- Lengthens the barrel that holds a camera's tilt motor, so that the motor's leads can turn down into the post below. One per robot, 150 a year.
- Datum: the motor's axis at the barrel's rear face; y rearward, z up.
- Barrel: 44 wide, from z = -20 to 22, upper corners cut by 13, bore 29. It has M2.5 threads at (±12; -16) and (0; 18) in x and z.
- Motor: its tail stands 1 mm out of the barrel.
- Post: top face at z = -20, ending at y = 19. M3 threads at x = ±18, y = 15. It is open below x = 0, y = 8, where two thin cables come up.
- A cover closes the rear at y = 19; its M2.5 x 30 screws reach the barrel's threads.
- M3 x 35 screws hold it to the post, with about 6 mm of thread.
- Outdoors; the load is small.

The motor goes in from behind and its leads are joined there, so this length comes off as a piece of its own. It carries little and must not rust, so it is acetal, milled from three sides.

The outside carries on the barrel's section, and the length of 19 mm ends flush with the post. The 29 mm bore runs right through. An 11 mm hole from below, 8 mm behind the barrel's face, meets that bore behind the motor's tail and lets the leads up.

The M3 screws stand beside the bore with 1.6 mm of wall. Their heads sit 13 mm below the top, in pockets open to the sides, so a 35 mm screw leaves 6 mm for the post. Three 2.9 mm holes along the bore let the cover's long screws through to the barrel, which clamps the three together.

CAD program (FreeCAD, mm):

```python
"""Barrel end. The motor's axis lies at x = 0, z = 152, and the barrel's rear face at y = -42; rearward is -y here."""

import FreeCAD as App
import Part
from FreeCAD import Vector


def grid(us, vs):
    return [(u, v) for u in us for v in vs]


CLEAR = {2: 2.4, 2.5: 2.9, 3: 3.4, 4: 4.5, 5: 5.5, 6: 6.6, 8: 9}
MAST_X = 22
MAST_Y = (-61, 22)
MAST_Z = (58, 132)
BARREL_SCREWS = grid((-18, 18), (-57, 18))
TILT_Z = 152
BARREL_SEAM = -42
BARREL_WALL = (27, 31)
BARREL_TOP = 174
CAP_SCREWS = grid((-12, 12), (TILT_Z - 16,)) + [(0, TILT_Z + 18)]
WAYS = {"X": Vector(1, 0, 0), "Y": Vector(0, 1, 0), "Z": Vector(0, 0, 1)}


def spot(axis, level, at):
    """A point given by its level on an axis and its two other coordinates."""
    return Vector(*at[:"XYZ".index(axis)], level, *at["XYZ".index(axis):])


def slot(a, b, width):
    along = (b - a).normalize() * (width / 2)
    across = Vector(-along.y, along.x, 0)
    edges = [
        Part.Arc(a + across, a - along, a - across).toShape(),
        Part.LineSegment(a - across, b - across).toShape(),
        Part.Arc(b - across, b + along, b + across).toShape(),
        Part.LineSegment(b + across, a + across).toShape(),
    ]
    return Part.Face(Part.Wire(edges))


def holes(axis, face, end, points, d):
    """Holes from a face."""
    return [Part.makeCylinder(d / 2, abs(end - face), spot(axis, face, p), WAYS[axis] * (end - face)) for p in points]


def barrel_outline(y, foot=MAST_Z[1]):
    edge = [(MAST_X, foot), (MAST_X, BARREL_TOP - 13), (MAST_X - 13, BARREL_TOP)]
    points = [Vector(x, y, z) for x, z in edge + [(-x, z) for x, z in edge[::-1]]]
    return Part.Face(Part.makePolygon(points + points[:1]))


def barrel_length(start, end):
    """What barrel and barrel end share: the outside, the motor's room, and two screws into the post."""
    screws = [(x, y) for x, y in BARREL_SCREWS if start < y < end]
    body = barrel_outline(start).extrude(Vector(0, end - start, 0))
    cuts = holes("Y", start, min(end, BARREL_WALL[0]), [(0, TILT_Z)], 29)
    for x, y in screws:
        seat = slot(Vector(x, y, BARREL_TOP), Vector(2 * x, y, BARREL_TOP), 6.5)
        cuts.append(seat.extrude(Vector(0, 0, -13)))
    cuts += holes("Z", BARREL_TOP, MAST_Z[1], screws, 3.8)
    for tool in cuts:
        body = body.cut(tool)
    return body


end = barrel_length(MAST_Y[0], BARREL_SEAM)
cuts = holes("Y", MAST_Y[0], BARREL_SEAM, CAP_SCREWS, CLEAR[2.5])
cuts += holes("Z", MAST_Z[1], TILT_Z - 10, [(0, -50)], 11)  # cable way
for tool in cuts:
    end = end.cut(tool)

result = end
Part.show(result)
```
